Seven hand clamps on a camera stabiliser are closed by an M4 hexagon bolt. Give that bolt a lever for finger and thumb.

The bolt's head is 7 mm across flats and 2.8 mm high. Bolt and lever stay together for good. On one of them the bolt's tip does the pressing. On the other six the lever's foot bears on the clamp and turns on it. On some clamps it sits in a round 12 mm spot face, sunk 2 mm into a cylinder 34 mm across, and the lever must sweep over that cylinder without touching it.

Fingers push with about 30 N, 15 mm from the axis, and the bolt should then pull at least 400 N. The levers must be easy to spot. They live outdoors in dust, from -15 to 50 °C. With seven on each product we need 21,000 a year.

At 21,000 a year a small die pays, so the lever is cast in A380 and needs no machining.

A push of 30 N at 15 mm gives 0.45 N m. The wide foot adds friction, so I take a torque factor of 0.25, and the M4 then pulls 0.45 / (0.25 × 0.004) = 450 N. The blade reaches 18 mm from the axis to give the finger that place.

The hub is 12 mm across at the parting and narrows with 2 degrees of draft to 11.4 mm at its foot, so it drops into the spot face. The blade's underside is 3 mm up, which clears the cylinder by 1 mm.

A hexagon opens at the top, 7.5 mm across at its mouth and about 7.1 mm at the seat, 4 mm down. It turns the bolt by its head, and glue keeps the two together. One core forms the hexagon and the shank's hole. The lever is tumbled and painted red.

The part in CadQuery (millimetres):

```python
"""Wing lever."""

import math
import cadquery as cq

WING_HUB_D, WING_KEY, WING_H, WING_L, WING_SEAT, WING_BLADE_Z, WING_PARTING = 12, 7.5, 10, 18, 6, 3, 8.8


def boss(z, d, height, taper):
    """A round boss that narrows downwards from z."""
    end = d / 2 - height * math.tan(math.radians(taper))
    return cq.Workplane(obj=cq.Solid.makeCone(end, d / 2, height, cq.Vector(0, 0, z - height)))


def hang(body, z):
    """Turns a body that stands on XY upside down, with its foot at z."""
    return body.rotate((0, 0, 0), (1, 0, 0), 180).translate((0, 0, z))


def wing_core():
    """A hexagon that turns the bolt by its head, and the shank's hole."""
    mouth = cq.Workplane("XY").polygon(6, WING_KEY / math.cos(math.radians(30)))
    core = hang(mouth.extrude(WING_H - WING_SEAT, taper=3), WING_H)
    return core.union(boss(WING_SEAT, 4.7, WING_SEAT, 2.5))


blade = (
    cq.Sketch()
    .polygon([(0, 3.4), (0, -3.4), (WING_L, -2.2), (WING_L, 2.2), (0, 3.4)])
    .vertices(">X")
    .fillet(1.8)
    .reset()
)
plan = blade.copy().reset().circle(WING_HUB_D / 2).clean()

upper = (
    cq.Workplane("XY", origin=(0, 0, WING_PARTING))
    .placeSketch(plan)
    .extrude(WING_H - WING_PARTING, taper=25)
)
lower = hang(
    cq.Workplane("XY").placeSketch(blade).extrude(WING_PARTING - WING_BLADE_Z, taper=2),
    WING_PARTING,
)

result = (
    boss(WING_PARTING, WING_HUB_D, WING_PARTING, 2)
    .union(lower)
    .union(upper)
    .cut(wing_core())
)
```
